In a band saw's head, a slide that carries the upper wheel runs up and down in a channel 48.4 mm wide, and this piece keeps it in and limits its travel to 16 mm. The slide is 114 mm long; its 48 mm wide body lies 0.2 mm below the land round the channel, and a 36 mm wide nose of the same length stands 8 mm out of the land. Measured from the middle of the travel, the land reaches 44 mm to each side and 78 mm up and down, with M5 threads at 37 mm sideways and 64 mm up and down; the wheel's hub turns 9.5 mm in front of it. Blade tension tips the slide's top outwards with about 500 N, shared by its two edges, among grease and wet meat dust; we need 1,000 a year.

A flat frame does both jobs: its long sides hold the slide's body in, and the ends of its window stop the nose. It is laser cut from 4 mm stainless 304, which stands the wet dust, and tumbled.

The window is 36.8 mm wide, 0.4 mm clear on each side of the nose, so each lip covers 5.6 mm of the slide's body. It is 130 mm long: 114 mm of slide plus 16 mm of travel.

Each lip takes 250 N near the top. This pushes the plate off the land, so the screws hold it, not the channel's edge. With the slide at its lowest and 10 mm of lip bearing, the force acts 20 mm below the upper screw and at most 37 - 18.4 = 18.6 mm inside it. The long side, 25.6 mm wide and 4 mm thick, then sees 6 x 250 x 20 / (25.6 x 4²) = 73 MPa in bending and 3 x 250 x 18.6 / (25.6 x 4²) = 34 MPa in twist, together √(73² + 3 x 34²) = 94 MPa, well below the 210 MPa at which 304 yields. The plate also leaves 5.5 mm to the hub.

The outside is 88 x 156 mm, which fills the land, and four 5.5 mm holes match the threads.

The model, in CadQuery:

```python
"""Retainer."""

import cadquery as cq

NOSE_W = 36
SLIDE_Z = (-62, 52)
SLIDE_TRAVEL = (-9, 7)
RETAINER = (88, 156, 4)
RETAINER_HOLES = (74, 128)

# the ends of its window stop the slide
plate = (
    cq.Workplane("XY")
    .rect(*RETAINER[:2])
    .extrude(RETAINER[2])
    .edges("|Z")
    .fillet(6)
)
window = (
    cq.Workplane("XY")
    .rect(NOSE_W + 0.8, SLIDE_Z[1] - SLIDE_Z[0] + SLIDE_TRAVEL[1] - SLIDE_TRAVEL[0])
    .extrude(RETAINER[2])
)
holes = (
    cq.Workplane("XY")
    .rarray(*RETAINER_HOLES, 2, 2)
    .circle(2.75)
    .extrude(RETAINER[2])
)

result = plate.cut(window).cut(holes)
```
